Anyone near the mower must be able to stop it with a slap of the hand, also on the edge of the button. Datum: the button's axis at the lower end of its guide, z up, mm.
- The guide is a plastic bore from z 0 to 18; it is 7.3 at z 0 and widens with 0.5° of draft to 7.6 near the top. The button goes down 5 and is stopped by the guide's top.
- A return spring, 16 outside, pushes up from a seat at z 10.9.
- Two magnets, 4 × 2, hang at y ±14.5 with their lower faces at z 14.1, over switches. They pass 7.2 holes in the floor of the well.
- A rubber seal ring, radius 18.3 to 21.1, is bonded to the button from below at z 21.5.
- A washer of 9 mm under the guide keeps the button in.
- The top may reach z 28. Sun and rain.
- Yearly need: 4,000.

A press on the edge must work like one in the middle, so guidance decides the shape. The 7 mm stem runs in the guide's full 18 mm. With 0.3 mm of play it can tip by 0.3 / 18, about 1°, which lowers the rim by less than 0.4 mm and does not jam.

I mould it in PA6, which is tough under a slap and slides well. It must be a UV-stabilised grade, as plain PA6 turns brittle in the sun. The head is 42 mm across and 2.5 thick, with a rounded edge, and its top is at z 25.5. Its underside lies at z 23, so it meets the guide after exactly 5 mm. A rim round it ends at z 21.5 as the face for the seal ring.

Two legs of 6.4 mm hang from the head, each with a 4.1 mm seat for its magnet and a narrower core above. The stem is cored over its length, which keeps its wall between 2.3 and 2.7 mm and takes the thread-forming screw for the washer.

CAD program (FreeCAD, mm):

```python
"""Stop button. Here z counts from the ground under the mower: the brief's z 0, the guide's lower end, is at 195.5."""

import math
import FreeCAD as App
import Part
from FreeCAD import Vector

SMALL_PILOT = 2.3
DECK = 216
STOP_R = 21
STOP_TOP = 221
STOP_CROWN, STOP_RIM, STOP_STEM = 218.5, 18.3, 7  # the button's underside, the inside of its rim, its stem
GUIDE_LOW = 195.5
STOP_LEGS, LEG_D = [(0, -14.5), (0, 14.5)], 6.4  # each carries a magnet over a Hall switch
STOP_MAGNET = 209.6  # 13 mT at its switch at rest, 37 after 2.1 of travel; the switch closes by 35.5 and opens by 15


def tan(degrees):
    return math.tan(math.radians(degrees))


def peg(at, root, tip, d, draft=0.5):
    """A boss or cored hole that has the diameter d at its tip."""
    base, axis, high = Vector(*at, root), Vector(0, 0, tip - root), abs(tip - root)
    if draft:
        return Part.makeCone(d / 2 + high * tan(draft), d / 2, high, base, axis)
    return Part.makeCylinder(d / 2, high, base, axis)


def pilot(at, mouth, end, d):
    """A cored hole for a thread-forming screw; it has the diameter d a little way in."""
    return peg(at, mouth, end, d + 0.1 - 2 * abs(end - mouth) * tan(0.5))


rim, stem = DECK + 1, STOP_STEM / 2

# the rounded top corner
round_r = 2
corner = Vector(STOP_R - 0.1, 0, STOP_TOP)
side = (Vector(STOP_R, 0, rim) - corner).normalize()
half = side.getAngle(Vector(1, 0, 0)) / 2
setback = round_r * math.tan(half)
start = corner - Vector(setback, 0, 0)
middle = start + Vector(round_r * math.sin(half), 0, round_r * (math.cos(half) - 1))
end = corner + side * setback

# the half section of the button
profile = Part.makePolygon([
    end,
    Vector(STOP_R, 0, rim),
    Vector(STOP_RIM, 0, rim),
    Vector(STOP_RIM - 0.1, 0, STOP_CROWN),
    Vector(stem + (STOP_CROWN - GUIDE_LOW - 0.4) * tan(0.5), 0, STOP_CROWN),
    Vector(stem, 0, GUIDE_LOW + 0.4),
    Vector(stem - 0.4, 0, GUIDE_LOW),
    Vector(0, 0, GUIDE_LOW),
    Vector(0, 0, STOP_TOP),
    start,
])
half_section = Part.Face(Part.Wire([Part.Arc(start, middle, end).toShape()] + profile.Edges))

button = half_section.revolve(Vector(0, 0, 0), Vector(0, 0, 1), 360)
button = button.cut(pilot((0, 0), GUIDE_LOW, STOP_CROWN, SMALL_PILOT))
button = button.multiFuse([peg(at, STOP_CROWN, STOP_MAGNET, LEG_D) for at in STOP_LEGS]).removeSplitter()  # legs with seats for the magnets
for at in STOP_LEGS:
    button = button.cut(peg(at, STOP_MAGNET, STOP_MAGNET + 2, 4.1, 0))
    button = button.cut(peg(at, STOP_MAGNET + 2, STOP_CROWN, 2.8))

result = button.removeSplitter()
Part.show(result)
```
